- One of four feet that a 520 g racing quadcopter lands on.
- Datum: the underside of the rotor arm above it.
- An M3 screw comes down through the arm and reaches 5 mm below the datum.
- The lowest fitting on the craft's belly hangs 17 mm below the datum and needs at least 10 mm of air over short grass.
- Landings are often on one foot and skidding: allow 20 N sideways at the ground, four times the craft's weight. Crashes will be worse.
- Wet grass and grit.
- 12,000 a year, so it should need no tool of its own.

The belly fitting and its air add up to 27 mm, so I make the leg 30 mm long, which leaves 13 mm over the ground.

A plain rod does the job. It is sawn from 5 mm bright bar, which leaves 1 mm of wall round the M3 thread. The sideways load bends it most at the top: 20 x 30 = 600 N mm on the hollow section's 10.7 mm³, or 56 MPa. That is far below the yield of 7075-T6, near 500 MPa. I choose this alloy over softer 6061 because crashes go beyond the stated load, and a bent leg is scrap.

The thread is 7.5 mm deep in a 9 mm hole, so the screw clamps before it runs out of thread. The foot has a 0.6 mm chamfer and the top 0.3 mm. Black anodising protects it from wet grass.

The part in CadQuery (millimetres):

```python
"""Leg. It stands on z = 0; the brief's datum, the arm's underside, is its top at z = 30."""

import math
import cadquery as cq

LEG_L = 30
POST_D = 5
M3 = 3
M3_CORE = 2.5
POST_THREAD, POST_DRILL, POST_CHAMFER = 7.5, 9, 0.3
FOOT_CHAMFER = 0.6


def sin(angle):
    return math.sin(math.radians(angle))


def cos(angle):
    return math.cos(math.radians(angle))


def tapped_hole(major, core, thread, drilled):
    """A blind tapped hole that runs from z = 0 to +z, with its countersunk mouth and the drill's point."""
    return (
        cq.Workplane("XZ")
        .polyline([(0, 0), (major / 2 + 0.15, 0), (major / 2, 0.15), (major / 2, thread), (core / 2, thread), (core / 2, drilled),
                   (0, drilled + core / 2 * cos(59) / sin(59))])
        .close()
        .revolve(360, (0, 0, 0), (0, 1, 0))
    )


leg = (
    cq.Workplane("XY")
    .circle(POST_D / 2)
    .extrude(LEG_L)
    .faces("<Z").edges().chamfer(FOOT_CHAMFER)
    .faces(">Z").edges().chamfer(POST_CHAMFER)
    .cut(
        tapped_hole(M3, M3_CORE, POST_THREAD, POST_DRILL)
        .rotate((0, 0, 0), (1, 0, 0), 180)
        .translate((0, 0, LEG_L))
    )
)

result = leg
```
